- Job: join two wheel discs into one 71 mm wide track wheel, turning on a fixed axle under water. The same hub serves road wheels and idlers.
- Discs: 18 mm thick, bore 38 mm, one flush with each end. They must not slip or creep inward.
- Bearings: two, 12 x 28 x 8 mm, their outer ends 18 mm from the hub's ends. They go in from outside and must keep their running clearance.
- Seals: one at each end, 30 mm outside and 7 mm wide, sunk 1.5 mm.
- The space between the seals is packed with grease.
- On some wheels a spring 18 mm across crosses above the middle of the hub. Its lowest side is 21 mm from the wheel's axis.
- Load: up to 700 N, square to the axle at mid-width.
- Salt water, silt, 30 m deep.
- 360 a year.

Every seat is round and on one axis, so the hub is turned from 6061-T6 and anodised. Each end's disc, seal and bearing seats are cut in one chucking, which keeps them true to each other.

The discs press onto 38.08 mm seats, 0.08 over their bore, against a 44 mm collar. Over the first 3 mm the hub tapers up to the seat from 37.6, which centres a disc by hand but does not square it; a flat plate on the press does that.

Pressing squeezes the hub under the discs. The bearings therefore sit just behind them, in 27.98 mm seats against a 24 mm bore. On the way in they pass a 29 mm bore without scoring it. Its step from the 30 mm seal seat, 8.5 mm deep, also stops the seal.

A collar right across would have a radius of 22 mm and foul the spring at 21. The middle 27 mm is waisted to 36 across, which leaves 3 mm of air and still 4 mm of wall over the bearings.

The model, in CadQuery:

```python
"""Wheel hub."""

import cadquery as cq

EDGE = 0.5  # lead-in on shafts and bores
PRESS = 0.08
NIP = 0.02  # off the seats of turning outer rings (N7)


def stepped(z, *steps, edge=EDGE, bore=False):
    """Corners (diameter, z) of a row of steps (diameter, length) from z on, with every outer edge chamfered."""
    way, corners = -1 if bore else 1, []
    for k, (d, length) in enumerate(steps):
        drop = [way * (d - steps[j][0]) / 2 if 0 <= j < len(steps) else 2 * edge for j in (k - 1, k + 1)]
        first, last = [min(edge, round(0.5 * v, 2)) if v > 0 else 0 for v in drop]
        corners += [(d - 2 * way * first, z), (d, z + first)] if first else [(d, z)]
        z += length
        corners += [(d, z - last), (d - 2 * way * last, z)] if last else [(d, z)]
    return corners


WHEEL_IN, WHEEL_OUT, DISC = 167, 238, 18
WHEEL_WIDE = WHEEL_OUT - WHEEL_IN
WHEEL_BEARING = (12, 28, 8)  # ISO 15, 6001
WHEEL_SEALS, SEAL_SUNK = [(16, 30, 7), (12, 30, 7)], 1.5  # DIN 3760, inboard and outboard
SEAL_SEAT = WHEEL_SEALS[0][2] + SEAL_SUNK
HUB_SEAT, HUB_COLLAR, HUB_WAIST, HUB_BORE, HUB_WAY, COLLAR_WIDE = 38, 44, 36, 24, 29, 4
LEAD_D, LEAD_LONG = HUB_SEAT - 0.4, 3
HUB_HALF = [(LEAD_D - 2 * EDGE, 0), (LEAD_D, EDGE), (HUB_SEAT + PRESS, LEAD_LONG), (HUB_SEAT + PRESS, DISC), (HUB_COLLAR - 2 * EDGE, DISC), (HUB_COLLAR, DISC + EDGE)]
HUB_OUTSIDE = HUB_HALF + [(d, WHEEL_WIDE - z) for d, z in reversed(HUB_HALF)]
HUB_STEPS = [(WHEEL_SEALS[0][1], SEAL_SEAT), (HUB_WAY, DISC - SEAL_SEAT), (WHEEL_BEARING[1] - NIP, WHEEL_BEARING[2])]  # the bearings lie behind the discs, which would nip them
HUB_INSIDE = stepped(0, *HUB_STEPS, (HUB_BORE, WHEEL_WIDE - 2 * (DISC + WHEEL_BEARING[2])), *reversed(HUB_STEPS), bore=True)
HUB_GROOVE = (HUB_WAIST, DISC + COLLAR_WIDE, WHEEL_WIDE - 2 * (DISC + COLLAR_WIDE))


def groove(d, z, wide):
    return cq.Workplane("XY", origin=(0, 0, z)).circle(HUB_COLLAR).circle(d / 2).extrude(wide)


hub = (
    cq.Workplane("XZ")
    .polyline([(d / 2, z) for d, z in HUB_OUTSIDE + HUB_INSIDE[::-1]])
    .close()
    .revolve(360, (0, 0, 0), (0, 1, 0))
    .cut(groove(*HUB_GROOVE))
)

result = hub
```
